This rail closes the top of a cabinet's framed back and shows inside, in dark, unstained wood. Heights are in mm from the upper edge of the back panels' opening.

It fits between two posts 780 apart. Their upright mortises are 10 wide and 31 deep, with round ends, from 7.8 to 64.2 up. Two 9.5 mm panels and a central upright's 9.8 mm stub enter it by 11.5 from below, all centred 15 in front of the cabinet's flush back. The panels must slide sideways as they swell. The cabinet's top rests on the rail at height 80 and creeps 5.3 over it between seasons.

An anti-tip strap is fixed at mid-length by a 4 x 25 pan-head screw, through 2.7 of webbing and washer. In the worst case the strap pulls down with 370 N. Quantity: 120 a year.

The top's height fixes an 80 mm wide rail. I make it 30 thick, so that the panels lie in its middle and its back is flush. It is walnut, sawn and planed, then tenoned and grooved.

One groove, 10 wide and 12 deep, runs the whole length. It takes both panels and the upright's stub, so there is no separate mortise to cut.

The tenons are 48 x 9.8 mm and 30 long, about a third of the rail's thickness. They start 12 mm up, clear of the groove. Their square corners come within 0.2 mm of the mortises' round ends, which sets the rail's height without fitting.

The strap's pilot is 2.8 mm in diameter, halfway up the back face. At 23.3 mm deep it leaves 6.7 mm of wood, so nothing breaks through on the side that shows. The upper edge stays plain for the top to slide on.

The model, in CadQuery:

```python
"""Back top rail, lying along x: y is the height, from the rail's lower edge, and the back faces +z."""

import cadquery as cq

WIDTH = 900
POST_W = 60
RAIL_W, RAIL_T = 80, 30  # the rail's width, which stands upright, and its thickness
EASE = 1.5  # on the rail's long edges
GROOVE, GROOVE_D, PLAY = 10, 12, 0.2  # mortises are as wide as grooves
TONGUE = GROOVE - PLAY
TENON_L = 30
SHOULDER = 20
STRAP_SCREW = (4, 25, 2.8)
WASHER_T = 1.2
STRAP_T = 1.5
SPAN = WIDTH - 2 * POST_W
FROM_EDGE = (True, False, True)


def pilot_depth(screw, through):
    return screw[1] - through + 1


def rail(length, width, thick, inner, outer, tenon=TENON_L):
    """A rail with a tenon at each end, set in from its inner and its outer edge."""
    tenons = cq.Workplane("XY", origin=(0, inner, 0)).box(
        length + 2 * tenon, width - inner - outer, TONGUE, centered=FROM_EDGE
    )
    return (
        cq.Workplane("XY")
        .box(length, width, thick, centered=FROM_EDGE)
        .edges("|X")
        .fillet(EASE)
        .union(tenons)
    )


def grooved_rail(length, width, thick, shoulder):
    groove = cq.Workplane("XY").box(length, 2 * GROOVE_D, GROOVE)
    return rail(length, width, thick, GROOVE_D, shoulder).cut(groove)


result = (
    grooved_rail(SPAN, RAIL_W, RAIL_T, SHOULDER)
    .faces(">Z")
    .workplane(origin=(0, RAIL_W / 2, RAIL_T / 2))
    .hole(STRAP_SCREW[2], pilot_depth(STRAP_SCREW, STRAP_T + WASHER_T))
)
```
